- Job: join the two halves of a drone's fuselage along the bottom of the battery bay, from inside, and keep their edges level.
- Datum: rear face of the bay's front frame, on the centre plane; x runs aft.
- The rear frame's front face is at x = 354.
- The halves are 1.2 mm PC-ABS sheet and meet on the centre plane with a 0.18 mm glue line.
- Height of the keel's outside above the ground: 117 mm at x = 13, 111 at 88, 108 at 163, 109 at 238 and 109 at 308. Across the keel the skin rises less than 1 mm in the first 12 mm to each side.
- A 4 mm drain hole goes through the seam at x = 346 and must stay open.
- Load: the packs, 6.1 kg at 4 g sideways, put about 0.7 N on each millimetre of seam.
- Rainwater may collect here.
- 100 a year.

The seam has only the edges of two 1.2 mm sheets to glue, so the strip gives it a lap. It is 24 mm wide, 12 mm on each half. The load of 0.7 N/mm then shears the glue by 0.7 / 12 = 0.06 MPa, which is little for any structural adhesive.

I sinter it from PA12. It comes out with the keel's curve already in it, so it lies on the skin without being forced, and 100 a year do not pay for a forming tool. It is 1.2 mm thick, like the skin, and its outer face is offset by 0.12 mm for glue.

The strip is 339.9 mm long: it starts 0.1 mm behind the front frame and ends at x = 340, 4 mm short of the drain's edge. From frame to frame it would be 353.8 mm, with 0.1 mm at each end. That is too little: sintering holds about 0.3%, here 1 mm, so a long strip would not go in between the frames. It would also need a hole for the drain, whose rim would stand 0.12 + 1.2 = 1.3 mm above the skin, and the strip would dam that depth of rainwater beside it.

Ending at x = 340, it has room for its tolerance, and water reaches the drain over bare skin. It does not all run out while the drone stands level: the keel is lowest near x = 163, at 108 mm, and the drain lies at 109.5, so up to 1.5 mm stays there. The keel climbs toward the drain by 1.1 degrees at most, so raising the nose by 2 degrees lets it out. The rear frame, glued to both halves, keeps the last 14 mm of seam level.

The part in FreeCAD (millimetres):

```python
"""Keel strip 2.

x runs aft from the fuselage's nose, so the brief's datum lies at x = 132; z runs up from the ground.
"""

import math
import FreeCAD as App
import Part
from FreeCAD import Vector

WALL = 1.2
PLY = 4
GLUE = 0.12
HULL = [(0, 203, 6, 6, 2), (2, 203, 15, 15, 2), (8, 203, 29, 28, 2.1), (20, 203, 45, 43, 2.2), (40, 205, 62, 59, 2.3),
        (75, 211, 81, 77, 2.4), (145, 222, 105, 98, 2.4), (220, 230, 119, 111, 2.4), (295, 236, 128, 120, 2.4),
        (370, 241, 132, 124, 2.4), (440, 244, 135, 126, 2.4), (520, 246, 136, 127, 2.4), (700, 247, 133, 125, 2.4),
        (890, 249, 124, 115, 2.4), (1040, 256, 110, 101, 2.4), (1195, 268, 90, 83, 2.4), (1270, 274, 79, 73, 2.4),
        (1425, 288, 58, 55, 2.3), (1500, 294, 50, 48, 2.2), (1650, 302, 39, 38, 2.1), (1755, 306, 34, 34, 2), (1810, 306, 34, 34, 2)]
HULL_DRAFT = 0.09
STRIP = 1.2
LAP = 12
DRAIN_D = 4
DRAIN_X = 478
DRAIN_GAP = 4  # from the strip's end to the drain's edge
FRAME_X = 130


def ease(rows, x):
    """The row at x, on curves through the given rows that never overshoot them."""
    rates = [[(v - u) / (b[0] - a[0]) for u, v in zip(a, b)] for a, b in zip(rows, rows[1:])]
    inner = [[2 * p * q / (p + q) if p * q > 0 else 0 for p, q in zip(a, b)] for a, b in zip(rates, rates[1:])]
    slopes = [rates[0], *inner, rates[-1]]
    k = min(max(sum(r[0] <= x for r in rows) - 1, 0), len(rows) - 2)
    h = rows[k + 1][0] - rows[k][0]
    t = (x - rows[k][0]) / h
    return [(1 + 2 * t) * (1 - t) ** 2 * a + t * (1 - t) ** 2 * h * p + t * t * (3 - 2 * t) * b + t * t * (t - 1) * h * q
            for a, b, p, q in zip(rows[k], rows[k + 1], slopes[k], slopes[k + 1])]


def curve(points):
    spline = Part.BSplineCurve()
    spline.interpolate(Points=points, Parameters=[float(k) for k in range(len(points))])
    return spline.toShape()


def oval(turn, fullness):
    """A point of the unit superellipse: its cosine and sine part."""
    c, s = math.cos(turn), math.sin(turn)
    r = (abs(c) ** fullness + abs(s) ** fullness) ** (-1 / fullness)
    return r * c, r * s


def hull_rate(x, column):
    return (ease(HULL, x + 0.1)[column] - ease(HULL, x - 0.1)[column]) / 0.2


def hull_point(x, turn, inset=0.0):
    """A point of the fuselage's section at x; turn runs from the crown over the right side."""
    _, mid, high, wide, fullness = ease(HULL, x)
    up, out = oval(turn, fullness)
    high -= inset * math.hypot(1, hull_rate(x, 2) + up * hull_rate(x, 1))
    wide -= inset * math.hypot(1, hull_rate(x, 3))
    return Vector(x, wide * out, mid + high * up * (1 - HULL_DRAFT * (fullness - 2) * abs(out)))


def hull_section(x, inset=0.0):
    return Part.Wire([curve([hull_point(x, side * math.pi * k / 16, inset) for k in range(17)]) for side in (1, -1)])


def hull(inset=0.0):
    """The fuselage as a solid, its skin moved inward by inset."""
    stations = [200 * (k / 12) ** 2 for k in range(12)] + [200 + (HULL[-2][0] - 200) * k / 23
                                                           for k in range(24)] + [1770, 1790, HULL[-1][0]]
    sections = []
    for x in stations:
        slant = math.atan(hull_rate(x, 2))
        section = hull_section(x, inset * math.cos(slant) ** 2)
        sections.append(section.translated(Vector(inset * math.sin(slant), 0, 0)))
    return Part.makeLoft(sections, True, False, False, 8)


# The second keel strip ends ahead of the drain, so that water reaches it over bare skin
start, end = FRAME_X + PLY / 2 + 0.1, DRAIN_X - DRAIN_D / 2 - DRAIN_GAP

outside, inside = hull(WALL + GLUE), hull(WALL + GLUE + STRIP)
middle = ease(HULL, (start + end) / 2)[1]
strip = Part.makeBox(end - start, 2 * LAP, 200, Vector(start, -LAP, middle - 200))
result = strip.common(outside).cut(inside)
Part.show(result)
```
